Under the nose of a small quadcopter sits a Wi-Fi camera that needs a cover. The same piece has to hold the battery door's hinge, so that we save a part.

Datum: craft centre, nose to +y, z = 0 at the frame's seam. The cover mounts against a flat floor at z = -5; 1.7 x 5 mm screws go up into it at (±15.5, 23). The camera's board spans x = ±8.5, y = 20 to 36, down to z = -11.4, and gets warm. The sensor block reaches z = -15.5. The lens, 6.4 mm across, points forward at z = -11.5 and ends at y = 46.8. A tongue from the floor fills the space above it.

The door's 2 mm pins lie on an axis at y = 16.2, z = -16.35, between x = 10 and 12 on both sides. They stand on round cheeks, 3.05 mm in radius, which turn 0.1 mm under the rim of the frame's battery bay at z = -13.2. The bay's front wall reaches y = 17.2. The shut door's outer face is at z = -14.2. It must open 180 degrees and come to rest on this cover. 100,000 a year, cheap.

The door settles the depth. Its outer face is 2.15 mm above the hinge axis, so after half a turn it lies 2.15 mm below it, at z = -18.5. The cover's flat bottom is put exactly there and carries the open door. That leaves 2 mm between the sensor block and the 1 mm wall.

It is an ABS tub, moulded with its mouth up. The lens sits in a 6.6 mm slot that runs open to the rim, because a closed round hole in the front would need a slide. The slot widens by 2 degrees a side for release, and the tongue closes it.

The rear is open for the door. Two lugs, 1.8 mm thick, cradle the pins from below, so the pins drop in from above and are trapped once the cover is screwed on, because the bay's rim then keeps the door's cheeks from rising.

The screws pass through 1.2 mm ears beside the tub. Three 9 x 1.2 mm slots under the board let heat out.

The model, in CadQuery:

```python
"""Camera cover."""

import math
import cadquery as cq

WALL = 1.0
CLEAR_D = 1.9
PLAY = 0.2
FLOOR_Z = -5
BAY_Z = -13.2
DOOR_T = 1
HINGE_Y = 16.2
HINGE_PIN_D = 2
KNUCKLE_W = 20
LUG_T = 1.8
LUG_R = 2.1
DOOR_Z = BAY_Z - DOOR_T
COVER_PLAN, COVER_Z, COVER_R, COVER_LEAN = ((12.5, 6), (12.5, 31), (8, 46)), -18.5, 3, 1.5
COVER_REAR, COVER_EAR_T = 19.5, 1.2
COVER_SCREWS = ((15.5, 23), (-15.5, 23))
COVER_VENT, COVER_VENT_YS = (9, 1.2), (27, 30, 33)
LENS_Z = -11.5
LENS_D = 6.4
LENS_SLOT_W, LENS_SLOT_DRAFT = LENS_D + PLAY, 2  # the lens lies in a slot of the cover, which a tongue of the lower shell closes
HINGE_Z = (DOOR_Z + COVER_Z) / 2


def tan(angle):
    return math.tan(math.radians(angle))


def both_sides(half):
    """A whole plan from its right half."""
    return [*half, *((-x, y) for x, y in reversed(half))]


def drawn_in(points, by):
    """The counter-clockwise polygon with each side moved inward."""
    points = [cq.Vector(*p) for p in points]
    ways = [(b - a).normalized() for a, b in zip(points, points[1:] + points[:1])]
    corners = [p + (ways[i] - ways[i - 1]) * (by / ways[i - 1].cross(ways[i]).z) for i, p in enumerate(points)]
    return [(c.x, c.y) for c in corners]


def cover_outline(inset):
    points = drawn_in(both_sides(COVER_PLAN), inset)
    return cq.Sketch().polygon([*points, points[0]]).vertices().fillet(5 - inset).reset()


def cover_skin(wall=0):
    inset = wall * (1 - tan(COVER_LEAN))
    height = FLOOR_Z - COVER_Z
    return (
        cq.Workplane("XY", origin=(0, 0, COVER_Z + wall))
        .placeSketch(
            cover_outline(inset + height * tan(COVER_LEAN)),
            cover_outline(inset).moved(cq.Location(cq.Vector(0, 0, height))),
        )
        .loft(ruled=True)
        .faces("<Z")
        .edges()
        .fillet(COVER_R - wall)
    )


LUG_TOP = HINGE_Z + 0.7


def cover_mouth():
    """The cover is open at the rear, where two lugs cradle the door's pins."""
    r, rear = (HINGE_PIN_D + PLAY) / 2, HINGE_Y - LUG_R
    mouth = (
        cq.Workplane("YZ")
        .polyline([
            (HINGE_Y + r, HINGE_Z), (HINGE_Y + r + PLAY, FLOOR_Z), (HINGE_Y + r + PLAY, 0), (0, 0), (0, -30), (rear, -30), (rear, LUG_TOP),
            (HINGE_Y - r - 0.1, LUG_TOP), (HINGE_Y - r, HINGE_Z),
        ])
        .threePointArc((HINGE_Y, HINGE_Z - r), (HINGE_Y + r, HINGE_Z))
        .close()
        .extrude(20, both=True)
    )
    knuckle_room = cq.Workplane("XY", origin=(0, COVER_REAR / 2, -30)).box(
        KNUCKLE_W + 2 * PLAY, COVER_REAR, 30, centered=(True, True, False)
    )
    return mouth.union(knuckle_room)


def lens_slot():
    r = LENS_SLOT_W / 2
    return (
        cq.Workplane("XZ", origin=(0, COVER_PLAN[-1][1], 0))
        .polyline(both_sides(((r, LENS_Z), (r - LENS_Z * tan(LENS_SLOT_DRAFT), 0))))
        .threePointArc((0, LENS_Z - r), (r, LENS_Z))
        .close()
        .extrude(2 * WALL, both=True)
    )


def make_camera_cover():
    ears = (
        cq.Workplane("XY", origin=(0, COVER_SCREWS[0][1], FLOOR_Z))
        .slot2D(2 * COVER_SCREWS[0][0] + 5, 5)
        .extrude(-COVER_EAR_T)
    )
    lugs = (
        cq.Workplane("XY", origin=(0, 0, COVER_Z))
        .pushPoints([(side * (KNUCKLE_W / 2 + PLAY + LUG_T / 2), HINGE_Y + 1) for side in (1, -1)])
        .box(LUG_T, 4 * LUG_R, LUG_TOP - COVER_Z, centered=(True, True, False))
    )
    screw_holes = cq.Workplane("XY").pushPoints(COVER_SCREWS).circle(CLEAR_D / 2).extrude(COVER_Z)
    vents = (
        cq.Workplane("XY", origin=(0, 0, COVER_Z))
        .pushPoints([(0, y) for y in COVER_VENT_YS])
        .slot2D(*COVER_VENT)
        .extrude(WALL)
    )
    return (
        cover_skin()
        .union(ears)
        .cut(cover_skin(WALL))
        .union(lugs)
        .cut(cover_mouth())
        .cut(screw_holes)
        .cut(lens_slot())
        .cut(vents)
    )


result = make_camera_cover()
```
